Each of a spider's two moving mouthparts comes out through a hole in its foam face. The gap has to be closed with something that passes for skin and sheds rain.

Datum: the root of the mouthpart, on its centre line. The line runs straight ahead for 43 mm, bends down through 55° at 32 mm radius, then runs straight again. The plane of the bend leans 17° from upright, so that each mouthpart splays to its own side. Round it is a neck 26 mm in diameter. The hole in the face is 58 mm across and surrounds the first straight. From 103 to 115 mm along the line, the mouthpart has a round seat of 54 mm diameter.

It swings 10° each way, 40 times a minute, about a cross axis 13 mm behind the datum. The seat therefore moves about 19 mm up and down the arc each way. The drive is small. Left and right should use the same piece: 40 a year.

The two seats give the section directly: 58 mm outside to fill the hole in the face, 54 mm inside to slide over the seat on the mouthpart. That leaves a 2 mm wall, which in soft neoprene bends with little force.

The tube follows the mouthpart's own line, with the 55° bend moulded in. At mid stroke it is then at rest, and the travel is shared equally, 19 mm up and 19 mm down. A straight tube would already be kinked before it moved.

It runs from 7 to 115 mm along the line. The first 36 mm is straight and is glued where it passes through the face; the last 12 mm is glued on the seat. The 60 mm between them does the flexing, with 14 mm of air round the neck.

The tube is symmetrical about the plane of its bend, so one mould serves both sides. It is pressed round a bent core and pulled off while soft.

The part in CadQuery (millimetres):

```python
"""Palp gaiter: the sleeve round a mouthpart (palp). The origin is the root of the mouthpart, X points ahead, and the bend, which goes down on the spider, turns toward -Y here."""

import math
import cadquery as cq

PALP_BEND = 32
PALP = [(43, -55), (47, -7), (31, -6), (31, -5), (70, 0)]
PALP_HOLE = 58
PALP_GAITER = (7, 115)  # from and to, along the palp
GAITER_T = 2


def palp_tube(first, last, d, wall):
    """Along the first bend of the palp."""
    straight, angle = PALP[0]
    turn = math.radians(abs(angle))
    middle, end = [
        (straight + PALP_BEND * math.sin(a), PALP_BEND * (math.cos(a) - 1))
        for a in (turn / 2, turn)
    ]
    path = (
        cq.Workplane("XY")
        .moveTo(first, 0)
        .lineTo(straight, 0)
        .threePointArc(middle, end)
        .polarLine(last - straight - PALP_BEND * turn, angle)
    )
    return (
        cq.Workplane("YZ", origin=(first, 0, 0))
        .circle(d / 2)
        .circle(d / 2 - wall)
        .sweep(path)
    )


result = palp_tube(*PALP_GAITER, PALP_HOLE, GAITER_T)
```
